Two socket screws press this half of a shaft collar onto a 1-1/4-12 UNF-3A right-hand thread, pitch diameter 30.26 to 30.38 mm, with 15.1 kN each; we need 5,000 a year at low cost, for oily indoor use. Measured from where the shaft axis meets the flat thrust face, the screw axes are 21 mm to either side and 6.35 mm deep, square to the parting plane through the shaft axis; the heads are 9.525 mm across and 6.35 mm high with a 0.3 mm fillet beneath, and the 6.35 mm shanks, 19.05 mm long, must reach 12 mm past that plane. The mating half starts 0.8 mm beyond the plane, is 52.4 mm outside and 12.7 mm wide, and must lie flush, with a thread-groove centre meeting the face plane on the parting plane, at the left seen from the face with this half uppermost; a hub adds 10 kN on the face.

The hard part is seating two heads between the bore and the rim.

Each seat lies 6 mm from the parting plane, so the screw reaches 13.05 mm past it. At 4 mm, the wall between counterbore and thread root would fall from 1.06 to 0.47 mm. At 8 mm, the bearing face under the head would overhang its seat at the rim by 0.8 mm. The counterbore is 10 mm, just 0.24 mm clear of the head all round, which keeps a 1.35 mm roof under each face.

A 6.75 mm hole clears the shank, and a countersink to 7.06 mm clears the fillet, which reaches 6.95 mm.

Free-cutting steel, turned from bar as a ring and then split, keeps the cost down. The seat pressure is about 480 N/mm², so the seat beds in at first tightening and the torque must be checked again.

The thread has a 30.45 mm pitch diameter and a 32.05 mm root, so it grips on its flanks. The split face stands 0.8 mm back to keep the gap open.

The model, in CadQuery:

```python
"""Counterbored half.

The origin is on the shaft axis, in the face opposite the thrust face; the thrust face is at Z = WIDTH.
The parting plane is Y = 0, and this half lies on its -Y side.
"""

from math import radians, tan
import cadquery as cq

INCH = 25.4
OUTSIDE_D = 52.4
WIDTH = INCH / 2
RIM_CHAMFER = 0.6
GAP = 1.6  # the saw cut, which stays open on the shaft
GROOVE_D = 39  # a fine turned line that marks the working face of both halves
GROOVE_RADIUS = 0.5
GROOVE_DEPTH = 0.09
BORE_PITCH_D = 30.45  # the middle of class 3B
BORE_ROOT = 32.05  # clear of the shaft's crests, so that the flanks wedge when the halves close
BORE_MINOR = 29.6
BORE_PITCH = INCH / 12
THREAD_ANGLE = 60
FLANK_SLOPE = tan(radians(THREAD_ANGLE / 2))
ROOT_FLAT = BORE_PITCH / 2 - (BORE_ROOT - BORE_PITCH_D) * FLANK_SLOPE
LEAD_IN_D = 33
LEAD_IN = (LEAD_IN_D - BORE_MINOR) / 2
SCREW_OFFSET = 21
SEAT = 6  # from the middle of the gap to the floor of a counterbore
COUNTERBORE_D = 10
CLEARANCE_D = 6.75
SCREW_AXES = [(-SCREW_OFFSET, WIDTH / 2), (SCREW_OFFSET, WIDTH / 2)]
SEAT_RELIEF_D = 0.278 * INCH  # a countersink that clears the fillet under the head (ASME B18.3)
SEAT_RELIEF_ANGLE = 118


def thread_turn():
    """One turn of the bore thread's groove."""
    inner, root = BORE_MINOR / 2 - 0.1, BORE_ROOT / 2
    mouth = ROOT_FLAT + 2 * (root - inner) * FLANK_SLOPE
    path = cq.Wire.makeHelix(BORE_PITCH, BORE_PITCH, root)
    return (
        cq.Workplane("XZ")
        .polyline([(inner, -mouth / 2), (root, -ROOT_FLAT / 2), (root, ROOT_FLAT / 2), (inner, mouth / 2)])
        .close()
        .sweep(path, isFrenet=True)
    )


def ring():
    """Both halves as one ring: one helix runs through the pair, and meets the split at the same place in every collar."""
    turn = thread_turn()
    groove = (
        cq.Workplane("XZ")
        .moveTo(GROOVE_D / 2, WIDTH - GROOVE_DEPTH + GROOVE_RADIUS)
        .circle(GROOVE_RADIUS)
        .revolve(360, (0, 0, 0), (0, 1, 0))
    )
    part = (
        cq.Workplane("XY")
        .circle(OUTSIDE_D / 2)
        .extrude(WIDTH)
        .edges("%CIRCLE")
        .chamfer(RIM_CHAMFER)
        .faces(">Z")
        .workplane()
        .hole(BORE_MINOR)
        .edges(cq.selectors.RadiusNthSelector(0))
        .chamfer(LEAD_IN)
        .cut(groove)
    )
    for lead in range(-1, round(WIDTH / BORE_PITCH) + 1):
        part = part.cut(turn.translate((0, 0, lead * BORE_PITCH)))
    return part


other_side = (
    cq.Workplane("XZ", origin=(0, -GAP / 2, 0))
    .rect(2 * OUTSIDE_D, 2 * OUTSIDE_D)
    .extrude(-OUTSIDE_D)
)

half = (
    ring()
    .cut(other_side)
    .copyWorkplane(cq.Workplane("XZ", origin=(0, -OUTSIDE_D / 2, 0)))
    .pushPoints(SCREW_AXES)
    .cboreHole(CLEARANCE_D, COUNTERBORE_D, OUTSIDE_D / 2 - SEAT)
    .copyWorkplane(cq.Workplane("XZ", origin=(0, -SEAT, 0)))
    .pushPoints(SCREW_AXES)
    .cskHole(CLEARANCE_D, SEAT_RELIEF_D, SEAT_RELIEF_ANGLE)
)

result = half
```
